This arm carries a robot's flapping wing from its crank: it holds the fixed edge of a film hinge, one arm on each face of the film. Take u along the hinge axis from its inner end and v square to it; the hinge is 2.6 mm long and its bending strip reaches v = 0.175 mm. The crank's flat side is an upright rectangle 0.385 x 3.2 mm, centred on u = -1.77, v = -0.45, and the hinge axis rises 10 degrees from level. The crank sweeps about 45 degrees each way at 170 Hz and passes about 0.11 mN m to the wing, so the arm's own inertia counts. The yearly need is 40.

All the torque enters through the crank's side, so I cover that side completely with a pad of the same 0.385 x 3.2 mm. That gives 1.2 mm² of bond, and lining up the edges by eye under a microscope sets both the wing's height and its 10 degree rise without a jig.

From the pad a thin arm runs out along the hinge. Its lower edge lies at v = 0.175 over the whole 2.6 mm and so defines where the film starts to bend. The arm is about 0.38 mm deep where the hinge begins and 0.195 mm at its tip, because the moment falls outward and mass there costs most inertia. Carbon-epoxy of 0.06 mm, laser-cut with the film pressed between two such faces, gives the stiffness. Inside corners have a 0.05 mm radius.

The part in build123d (millimetres):

```python
"""Hinge arm."""

from build123d import *

FILM = 0.0125
STROKE_GAP = 0.18  # bare film of the stroke and crank flexures: shorter strains it more, longer sags under the link's force
PITCH_GAP = 0.35  # sets the pitch spring to 5 micronewton metres a radian
EASE = 0.05  # radius of cut inside corners
PIVOT_S = 2.65
LOOP_H = 3.2
CRANK_S = 3.15
CRANK_SIDE_L = CRANK_S - 2 * FILM - PIVOT_S - STROKE_GAP / 2
HINGE_S, HINGE_H, DIHEDRAL = 4.6, 0.75, 10
HINGE_L = 2.6
WING_CARBON = 0.06
ARM_ROOT_U, ARM_ROOT_V, ARM_TIP_V = -1.7, (0.2, 0.68), 0.37


def inside_corners(sketch):
    """The corners of a flat outline that the beam can't reach into."""
    face, found = sketch.face(), []
    for vertex in face.vertices():
        at = Vector(vertex)
        ways = [e % 0 for e in face.edges() if (e @ 0 - at).length < 1e-6] + [-(e % 1) for e in face.edges() if (e @ 1 - at).length < 1e-6]
        if len(ways) == 2 and (between := ways[0] + ways[1]).length > 0.1 and not face.is_inside(at + between.normalized() * 0.003):
            found.append(vertex)
    return found


def arm_outline():
    """A thin arm along the hinge. Its upright pad covers the crank's side, flush all round, which sets the wing's height and rise."""
    pad = (Rot(0, 0, -DIHEDRAL) * Pos(PIVOT_S + STROKE_GAP / 2 + CRANK_SIDE_L / 2 - HINGE_S, -HINGE_H)).position
    with BuildSketch() as outline:
        Polygon((ARM_ROOT_U, ARM_ROOT_V[0]), (0, PITCH_GAP / 2), (HINGE_L, PITCH_GAP / 2), (HINGE_L, ARM_TIP_V), (ARM_ROOT_U, ARM_ROOT_V[1]), align=None)
        with Locations(pad):
            Rectangle(CRANK_SIDE_L, LOOP_H, rotation=-DIHEDRAL)
    return outline.sketch


with BuildPart() as part:
    with BuildSketch() as outline:
        add(arm_outline())
        fillet(inside_corners(outline.sketch), EASE)
    extrude(amount=WING_CARBON)

result = part.part
```
